First gear of a model-car servo, on the motor's own shaft. Heights are from the motor's mounting face.

- Shaft: 1.5 mm, knurled, ending at 2.8 mm. A pilot round it ends at 1.0 mm.
- Mate: an aluminium wheel with 53 teeth, module 0.3, 20°, profile shift −0.4, between 1.7 and 2.7 mm. Centre distance 9.6 mm, reduction 53:11.
- The motor is fitted from below with the wheel already in place, so the teeth must slide into mesh endways.
- It turns in a fixed room 4.8 mm across, with a ceiling at 3.1 mm.
- 10 mN m at stall, up to 26,000 rpm, greased, constantly reversing.
- No adhesive on the shaft.
- 20,000 a year.

The ratio fixes 11 teeth. Centres of 9.6 mm are the standard distance for 11 and 53 teeth, so the wheel's −0.4 shift calls for +0.4 here. That also avoids undercut, which 11 teeth would suffer below about +0.35. The tips are 4.14 mm across and clear the room's wall by 0.33 mm.

Tooth force is only 10 / 1.65 = 6 N, so hardened steel is not needed. Brass turns, drills and hobs easily.

The bore is 1.45 mm, a 0.05 mm press on the knurled shaft, with 0.67 mm of brass left under the tooth roots. A length of 1.6 mm, pressed flush with the shaft's end, stands clear of the pilot and spans the wheel. The upper tooth ends are chamfered 0.2 mm to find the wheel's gaps as the motor rises.

CAD program (CadQuery, mm):

```python
"""Motor pinion. z = 0 is its lower end, 1.2 mm above the motor's mounting face."""

from math import acos, cos, degrees, pi, radians, sin, tan
import cadquery as cq


class Gear:
    def __init__(self, module, teeth, shift, pressure_angle=20, backlash=0.02):
        self.module = module
        self.teeth = teeth
        self.shift = shift
        self.pressure_angle = pressure_angle
        self.backlash = backlash


SHIFT = 0.4
MOTOR_PINION = Gear(0.3, 11, SHIFT)


def pitch_r(gear):
    return gear.module * gear.teeth / 2


def tip_r(gear):
    return pitch_r(gear) + gear.module * (1 + gear.shift)


def root_r(gear):
    return tip_r(gear) - 2.25 * gear.module


TOOTH_END = 0.2
MOTOR_PINION_L = 1.6
MOTOR_PINION_BORE = 1.45


def polar(r, angle):
    return r * cos(radians(angle)), r * sin(radians(angle))


def half_tooth(gear, r):
    """Half the angle that a tooth covers at radius r; flanks are radial under the base circle."""
    alpha = radians(gear.pressure_angle)
    base = pitch_r(gear) * cos(alpha)
    thickness = gear.module * (pi / 2 + 2 * gear.shift * tan(alpha)) - gear.backlash
    roll = acos(base / max(r, base))
    return degrees(thickness / (2 * pitch_r(gear)) + tan(alpha) - alpha - tan(roll) + roll)


def teeth(gear):
    """Involute outline with a tooth on +X."""
    top, root, step = tip_r(gear), root_r(gear), 360 / gear.teeth
    base = pitch_r(gear) * cos(radians(gear.pressure_angle))
    foot = base if base > root + 0.05 else root
    middle = (foot + top) / 2

    def flank(r, side, turn):
        return polar(r, turn + side * half_tooth(gear, r))

    outline = cq.Workplane("XY").moveTo(*flank(root, -1, 0))
    for k in range(gear.teeth):
        turn = k * step
        if foot > root:
            outline = outline.lineTo(*flank(foot, -1, turn))
        outline = (
            outline.threePointArc(flank(middle, -1, turn), flank(top, -1, turn))
            .threePointArc(polar(top, turn), flank(top, 1, turn))
            .threePointArc(flank(middle, 1, turn), flank(foot, 1, turn))
        )
        if foot > root:
            outline = outline.lineTo(*flank(root, 1, turn))
        outline = outline.threePointArc(polar(root, turn + step / 2), flank(root, -1, turn + step))
    return outline.close()


result = (
    cq.Workplane("XY")
    .circle(tip_r(MOTOR_PINION))
    .extrude(MOTOR_PINION_L)
    .faces(">Z")
    .edges()
    .chamfer(TOOTH_END)
    .intersect(teeth(MOTOR_PINION).extrude(MOTOR_PINION_L))
    .faces(">Z")
    .workplane(origin=(0, 0, 0))
    .hole(MOTOR_PINION_BORE)
)
```
